Inside a robot's head one piece has to hold the camera and both head shells, and nod with them: 25° down, 10° up. 100 a year.

The nodding axis is x, at z = 0; the face looks toward −y.

- A servo drives it. Its back is a round face Ø42 at x = −24, with four M3 threads on Ø32 at 45°. It gives 5 N m at most.
- The neck's fixed sleeve stands round the vertical axis: inner radius 35.8, top at z = −13. Nothing may touch it.
- The shells clamp the frame between bosses with faces at y = 20 and 24. Their screws, for Ø3.4 holes, lie at (±44, z = 45) and (±48, z = 128).
- The camera is 90 × 25 × 25 and weighs 72 g. It has two M3 threads 34 apart in its base. That base centres on y = −56, z = 86.5, and the camera looks 20° down. Its cable comes up near the middle of the neck.

Servo, camera and shells lie in three directions, one of them tilted. Sintering PA12 makes this as one light piece, where sheet metal would need several.

A 4 mm disc screws to the servo's back. From it a post of 10 × 42 rises beside the servo to z = 72. The servo's 5 N m bend it along its 42 mm side: 5,000 / 2,940 = 1.7 MPa. The post's full width begins only at z = −2. When the head nods 25°, its front corner sinks to −10.7 and still clears the sleeve.

A 5 mm shelf on the post carries a 20° seat for the camera, with two holes 34 apart, and a Ø14 hole for its cable. Behind it a 4 mm wall fills the space between the shells' bosses, so four screws clamp rear shell, frame and face together. A window in the wall saves material.

The part in OpenSCAD (millimetres):

```openscad
// Head frame. Here the nodding axis lies at z = 1470 instead of 0; x and y are the brief's.

$fn = 96;
eps = 0.01;

NOD_Z = 1470;
CLEAR_3 = 3.4;
SERVO_D = 42;
SERVO_LONG = 48;
SERVO_CIRCLE = 32;
HEAD_SHELF = 1542;
HEAD_POST = 10;
HEAD_WALL_Y = 24;
HEAD_SCREWS = [for (k = [-1, 1], p = [[44, 1515], [48, 1598]]) [p[0] * k, p[1]]];
HEAD_SEAT = [0, -56, 1556.5];
HEAD_TILT = 20;

x = -SERVO_LONG / 2;
front = HEAD_SEAT[1] + 12;
front_top = HEAD_SEAT[2] + 13 * sin(HEAD_TILT) - cos(HEAD_TILT);


module block(x0, x1, y0, y1, z0, z1) {
    translate([x0, y0, z0]) cube([x1 - x0, y1 - y0, z1 - z0]);
}

// A cylinder that runs from start towards -x.
module rod(d, start, long) {
    translate(start) rotate([0, -90, 0]) cylinder(d = d, h = long);
}

module seat() {
    translate(HEAD_SEAT) rotate([HEAD_TILT, 0, 0])
        difference() {
            block(-34, 34, -10, 16, -5, 0);
            for (k = [-1, 1])
                translate([k * 17, 0, -5 - eps]) cylinder(d = CLEAR_3, h = 5 + 2 * eps);
        }
}

module wall() {
    translate([0, HEAD_WALL_Y, 0]) rotate([90, 0, 0])
        linear_extrude(4)
            polygon([[-50, 1509], [50, 1509], [54, 1604], [-54, 1604]]);
}

// Screwed to the pitch servo's back; it carries the camera on a shelf and the shells on a wall.
module head_frame() {
    difference() {
        union() {
            rod(SERVO_D, [x, 0, NOD_Z], 4);
            block(x - 6, x, -10, 10, NOD_Z - 18, NOD_Z);
            block(x - HEAD_POST, x, -SERVO_D / 2, SERVO_D / 2, NOD_Z - 2, HEAD_SHELF);
            block(-34, 34, front, HEAD_WALL_Y, HEAD_SHELF - 5, HEAD_SHELF);
            block(-34, 34, front, front + 4, HEAD_SHELF - 5, front_top);
            seat();
            wall();
        }
        block(-36, 36, 0, 40, HEAD_SHELF + 8, 1590);
        rod(10, [x + eps, 0, NOD_Z], HEAD_POST + 2 * eps);
        translate([0, -10, HEAD_SHELF - 5 - eps]) cylinder(d = 14, h = 5 + 2 * eps);
        for (a = [45 : 90 : 315]) {
            y = SERVO_CIRCLE / 2 * cos(a);
            z = SERVO_CIRCLE / 2 * sin(a);
            rod(CLEAR_3, [x + eps, y, NOD_Z + z], 4 + 2 * eps);
            rod(6.2, [x - 4, y, NOD_Z + z], HEAD_POST);
        }
        for (p = HEAD_SCREWS)
            translate([p[0], 0, p[1]]) rotate([-90, 0, 0]) cylinder(d = CLEAR_3, h = 30);
    }
}

head_frame();
```
